- Function: carries a robot joint's torque from its gear to the next link.
- Datum: the gear's output face; plus is toward the link. The gear offers a Ø88 recess 3.3 deep and sixteen M5 threads on Ø100.
- The link's shoulder bears at 17.5. Its Ø129.92 spigot reaches back 10.3 and has a Ø116 bore. It has 32 radial M4 threads 5.25 from the shoulder, half a pitch off a 3 mm dowel at radius 61.2 that stands out 4.5.
- An O-ring 127 × 1.5 seals the spigot's end.
- The fixed housing's mouth is Ø143 and ends at 6.5; nothing may touch it.
- A 0.5 thick strip covers the radial screws, flush with Ø149.
- A cable tube, Ø24.95 at its foot and Ø26 above, stands in the middle. A cable bracket needs two M2 × 5 screws, 16.5 off the axis and 6.5 apart.
- Loads: 640 N m of twist or 545 N m of bending in a brake stop.
- Grease on the gear side, splash outside. 900 a year.

All main faces are round about one axis, so the hub is turned from bar and then drilled.

Friction at 0.15 must carry 640 N m through sixteen screws: 640 / (16 × 0.05 × 0.15) = 5.3 kN each. Bending can add 1.4 kN and preload scatters, so I allow 9 kN. An M5 head bears on 33 mm², which makes 270 MPa. That is about where 6061-T6 yields, so I use 7075-T6.

The plate is 7 thick. A Ø87.98 pilot centres it on the gear. The part that enters the housing is Ø142, which leaves 0.5 all round, and the collar starts 0.5 clear of the mouth.

The collar is Ø148 outside and Ø130 inside. Its 9 mm wall takes 32 countersunk M4 heads below the strip.

The holes for dowel and bracket are blind, so neither splash nor grease gets through. The Ø25 centre bore ends in a cone on which the cable tube stops.

The model, in FreeCAD:

```python
"""Large output hub. The gear's output face lies at z = -79 here, and the link is toward -z."""

import math

import FreeCAD as App
import Part
from FreeCAD import Vector

PILOT = 0.01
SEAM_GAP = 0.5  # between the two sides of a turning seam
LEAD = 0.5  # lead-in chamfer
RAMP = 15
BAND = 0.5
HEAD_SINK = 0.2  # countersunk heads lie this far under a band
PITCH = {2: 0.4}
CLEAR = {4: 4.5, 5: 5.5}

r = 74.5
ring_end, ring = -96.5, 10.5
# Spigots, and all that the shells hide
spigot_r = 65
ring_screw, ring_screws = (4, 16), 32
dowel, dowel_circle, dowel_out = (3, 10), 61.2, 4.5
mouth_r = 71.5
gear, pilot_r, pilot = -79, 44, 3
out_screw, out_circle = (5, 16), 50
tube_r = 13
tube_bearing = (25, 32, 4)

OUT_SCREWS = 16
CLAMP_THICK = 1.5
CLAMP_SCREW = (2, 5)
CLAMP_HOLES = (16.5, 3.25)

band_r = r - BAND
ring_top = ring_end + ring
over = 0.05

X, Y, Z = Vector(1, 0, 0), Vector(0, 1, 0), Vector(0, 0, 1)


def polar(r, angle, z=0):
    return Vector(r * math.cos(math.radians(angle)), r * math.sin(math.radians(angle)), z)


def circle_of(count, r, z, start=0, down=False):
    """Places on a bolt circle. Their z points out of the work, as a screw's does."""
    return [App.Placement(polar(r, start + 360 * k / count, z), App.Rotation(X, 180 * down)) for k in range(count)]


def radial(r, z, angle):
    return App.Placement(Vector(), App.Rotation(Z, angle)) * App.Placement(Vector(r, 0, z), App.Rotation(Y, 90))


def spokes(count, r, z):
    return [radial(r, z, 360 * (k + 0.5) / count) for k in range(count)]


def section(outside, inside=()):
    """The half section between two outlines, both given from below upward."""
    points = [*outside, *inside[::-1], outside[0]]
    return Part.Face(Part.makePolygon([Vector(x, 0, z) for x, z in points]))


def ramp(rise):
    """The length of a lead-in that rises so far."""
    return rise / math.tan(math.radians(RAMP))


def bits(places, outline):
    """The material that one kind of hole takes away at several places."""
    bit = section(outline).revolve(Vector(), Z, 360)
    return [bit.transformed(place.toMatrix()) for place in places]


def hub_outside():
    step, pilot_out = mouth_r - SEAM_GAP, pilot_r - PILOT
    return [(band_r, ring_end), (band_r, ring_top), (step, ring_top), (step, gear - 0.3), (step - 0.3, gear),
            (pilot_out, gear), (pilot_out, gear + pilot - LEAD), (pilot_out - LEAD, gear + pilot)]


def hub_inside():
    """The cable tube stops with its lead-in on the cone at the top."""
    r, top = tube_bearing[0] / 2, gear + pilot
    return [(spigot_r + LEAD, ring_end), (spigot_r, ring_end + LEAD), (spigot_r, ring_top), (r, ring_top), (r, top - ramp(tube_r - r)), (tube_r, top)]


def collar_holes():
    # The screws are tightened while the collar is pressed on its shoulder. Friction on the bare faces holds a large collar to 665 N m of bending;
    # the hardest brake stop puts 545 on it
    m = ring_screw[0]
    r, depth = CLEAR[m] / 2, band_r - spigot_r + 1
    sink = 2.24 * m + 2 * HEAD_SINK
    return bits(spokes(ring_screws, band_r, ring_end + ring / 2),
                [(0, -depth), (r, -depth), (r, r - sink / 2), (sink / 2 + over, over), (0, over)])


def out_holes():
    r, depth = CLEAR[out_screw[0]] / 2, gear - ring_top + over
    return bits(circle_of(OUT_SCREWS, out_circle, ring_top, 180 / OUT_SCREWS, down=True),
                [(0, -depth), (r, -depth), (r, over), (0, over)])


def hub_face(x, y=0):
    """A place on the hub's underside, with z into the next link."""
    return App.Placement(Vector(0, 0, ring_top), App.Rotation(X, 180)) * App.Placement(Vector(x, y, 0), App.Rotation())


def blind_holes():
    """The holes for dowel and harness clamp are blind: over the one lies the weather side of the seam seal, over the others the reducer's grease."""
    d, depth = dowel[0] + 0.1, dowel_out + 0.3
    dowel_hole = bits([hub_face(dowel_circle)],
                      [(0, -depth - 0.3 * d), (d / 2, -depth), (d / 2, over), (0, over)])

    m, long = CLAMP_SCREW
    pitch = PITCH[m]
    thread = long - CLAMP_THICK + 1.5 * pitch
    d, depth = m - pitch, thread + 2 * pitch
    clamp_holes = bits([hub_face(CLAMP_HOLES[0], side * CLAMP_HOLES[1]) for side in (1, -1)],
                       [(0, -depth - 0.3 * d), (d / 2, -depth), (d / 2, -thread), (m / 2, -thread), (m / 2, over), (0, over)])
    return dowel_hole + clamp_holes


hub = section(hub_outside(), hub_inside()).revolve(Vector(), Z, 360)
result = hub.cut(out_holes() + blind_holes() + collar_holes())
Part.show(result)
```
